- Closes the cable opening in a robot's elbow and holds the cable gland there.
- Datum: the housing's machined face, 91 mm across, and the centre of its bore.
- Housing: bore 60 mm, 5 mm deep; four M4 threads on a 76 mm circle, at 0°, 90°, 180° and 270°.
- Gland: M32 × 1.5, thread 9 mm long, hexagon 40 mm across flats, seated square to the face and on centre.
- The harness loop outside tugs at the gland each time the elbow moves.
- Dust and coolant mist.
- Yearly need: 600.

Everything here is round about one axis, so the plate is turned and tapped on the lathe and then drilled. Aluminium 6061-T6 is light and takes a fine thread well.

A spigot of 59.95 mm, 4 mm long, centres it in the housing's bore and takes sideways tugs off the four small screws. The flange is 88 mm across and 6 mm thick, which leaves 3.75 mm of metal outside each 4.5 mm hole.

The middle rises to 12 mm as a boss 62 mm across. The gland's hexagon, 46 mm over its corners, seats fully on it, and the screw heads beside it stay clear. With the spigot the thread has 16 mm of metal, so all 9 mm of the gland's thread engage and the pull of the loop is well spread.

Laid bare on the housing, the flange would let coolant mist creep into the elbow, and so would the gland's hexagon on the boss. Both are set in a thin, unbroken bead of oil-resistant neutral silicone sealant, which under the flange runs between the spigot and the screw holes, where the faces meet over a width of 5.25 mm, outside the 0.5 mm chamfer of the housing's bore. Plate and gland are tightened while the bead is wet, so that the faces still close; once taken off, they need clean faces and a new bead.

The part in CadQuery (millimetres):

```python
"""Gland plate."""

import cadquery as cq

LEAD_IN = 0.5  # chamfer on pilots and seats
PLAY = 0.05  # comes off every spigot
CLEAR = {4: 4.5}

GLAND_PLATE_D = 88
GLAND_PCD = 76
GLAND_PILOT = 60

GLAND_THREAD, GLAND_PLATE_T, GLAND_BOSS = 32, 6, 12

# The flange on the housing and the gland on the boss are each set in a bead of silicone sealant
pilot = cq.Workplane("XY").circle((GLAND_PILOT - PLAY) / 2).extrude(-4).faces("<Z").edges().chamfer(LEAD_IN)
flange = cq.Workplane("XY").circle(GLAND_PLATE_D / 2).extrude(GLAND_PLATE_T).edges("%CIRCLE").chamfer(LEAD_IN)
boss = (
    cq.Workplane("XY")
    .workplane(offset=GLAND_PLATE_T)
    .circle(62 / 2)
    .extrude(GLAND_BOSS - GLAND_PLATE_T)
    .faces(">Z")
    .edges()
    .chamfer(LEAD_IN)
)

result = (
    flange.union(pilot)
    .union(boss)
    # screws
    .faces(">Z")
    .workplane(origin=(0, 0, 0))
    .polarArray(GLAND_PCD / 2, 0, 360, 4)
    .hole(CLEAR[4])
    # gland thread
    .faces(">Z")
    .workplane(origin=(0, 0, 0))
    .hole(GLAND_THREAD)
)
```
